Ten track rollers per machine, a hundred a year, each turn on a fixed axle. Design that axle.

Measure from the roller's middle. The frame's two side plates have their inner faces at ±84 mm, with a 13.5 mm hole or slot for each axle end. Two 6205 ball bearings (25 × 52 × 15) sit with their inner faces at ±35 mm; their inner rings may be backed up to 33.6 mm diameter. Outside each bearing a loose sleeve, 33.8 mm long with a 25 mm bore, fills the rest and is the seal's track. The axle must drop in between the plates without spreading them, and come out again in the field.

On a stump one roller may carry half the machine, 11 kN. Mud and water reach the ends.

The bearings set the shape: a 25 mm seat at each end and a thicker middle that backs up the inner rings. The middle is 31 mm in diameter and 70 mm long, so its shoulders stand at ±35 and stay below the 33.6 mm limit.

Bearing and sleeve end at 35 + 15 + 33.8 = 83.8 mm, 0.2 mm short of each plate, so the axle drops in freely with its sleeves on. Each end is tapped M12, 24 mm deep. A screw through the plate draws plate, sleeve and inner ring against the shoulder, and comes out with one spanner. For that the axle must end inside the sleeves. A 6205 may be 0.12 mm narrower than 15 mm; on an axle that ended level with the sleeves, the plate would then stop on the axle, and sleeve and ring would stay loose. So each end stands 0.5 mm further in, at 83.3 mm, which makes the axle 166.6 mm long. With the narrowest bearing, 0.38 mm is left for the length tolerances of axle and sleeve.

With 11 kN on the roller, each bearing passes on 5.5 kN, 41.5 mm from its plate. That is 228 N·m, or about 150 MPa in the 25 mm section at the shoulder. C45 carries this without hardening, because the axle doesn't turn. It is turned from bar, chamfered 0.8 mm to lead the bearings on, and zinc plated against rust.

The part in build123d (millimetres):

```python
"""Roller axle."""

import functools
import math
from build123d import *

C45 = "steel C45"
ZINC = "zinc steel"
PITCH = {3: 0.5, 4: 0.7, 5: 0.8, 6: 1, 8: 1.25, 10: 1.5, 12: 1.75, 16: 2, 20: 2.5}
TAP_DRILL = {3: 2.5, 4: 3.3, 5: 4.2, 6: 5, 8: 6.8, 10: 8.5, 12: 10.2, 16: 14, 20: 17.5}
GAP = 0.2
ROLLER_BEARING = (25, 52, 15, 33.6, 44, 57, 35, 7)
FRAME_HALF = 84
END_SHORT = 0.5  # the axle ends this far inside its sleeves, so that the plates clamp them and not the axle
PIECES = {}


def listed(title, entry):
    def register(make):
        make = functools.cache(make)
        make.title, PIECES[title] = title, entry
        return make
    return register


def made(title, material, finish, **more):
    return listed(title, {"folder": title.lower().replace(" ", "_").replace("-", "_"), "material": material, "finish": finish, **more})


def rounded_path(points, radii, closed):
    """Lines through the points, with an arc of its radius at each corner."""
    edges, corners = [], []
    for i, (p, r) in enumerate(zip(points, radii)):
        a, b = points[i - 1] - p, points[(i + 1) % len(points)] - p
        half = math.radians(a.get_angle(b)) / 2
        if not r or half > 1.5707 or not closed and i in (0, len(points) - 1):
            corners.append((p, None, p))
        else:
            a, b = a.normalized(), b.normalized()
            corners.append((p + a * (r / math.tan(half)), p + (a + b).normalized() * (r / math.sin(half) - r), p + b * (r / math.tan(half))))
    for i, (start, middle, end) in enumerate(corners):
        if middle is not None:
            edges.append(Edge.make_three_point_arc(start, middle, end))
        if (closed or i < len(corners) - 1) and ((after := corners[(i + 1) % len(corners)][0]) - end).length > 1e-6:
            edges.append(Edge.make_line(end, after))
    return edges


def upward(face):
    return face if face.normal_at().Z > 0 else -face


def outline(points, r=0):
    """A polygon with corner radius r; a point's third number is a radius of its own."""
    return upward(Face(Wire(rounded_path([Vector(p[0], p[1]) for p in points], [p[2] if len(p) > 2 else r for p in points], True))))


def turned(*points):
    """Half the section of a round piece, from corners (diameter, z), ready to revolve about Z."""
    return Plane.XZ * outline([(d / 2, z) for d, z in points])


def tapping(d, depth, z, way):
    """Corners of a blind tapped hole that enters the face at z and runs along way, from its mouth to the drill's point."""
    core, end = TAP_DRILL[d], depth + 3 * PITCH[d]
    return [(d, z), (d, z + way * depth), (core, z + way * depth), (core, z + way * end), (0, z + way * (end + 0.3 * core))]


def axle_section(bearing, half):
    bore, _, _, low, _, seat, *_ = bearing
    end = [*tapping(12, 24, half, -1)[::-1], (bore - 1.6, half), (bore, half - 0.8), (bore, seat), (math.floor(low) - 2, seat)]
    return turned(*end, *((d, -z) for d, z in reversed(end)))


@made("Roller axle", C45, ZINC)
def make_roller_axle():
    with BuildPart() as piece:
        revolve(axle_section(ROLLER_BEARING, FRAME_HALF - GAP - END_SHORT), Axis.Z)
    return piece.part


result = make_roller_axle()
```
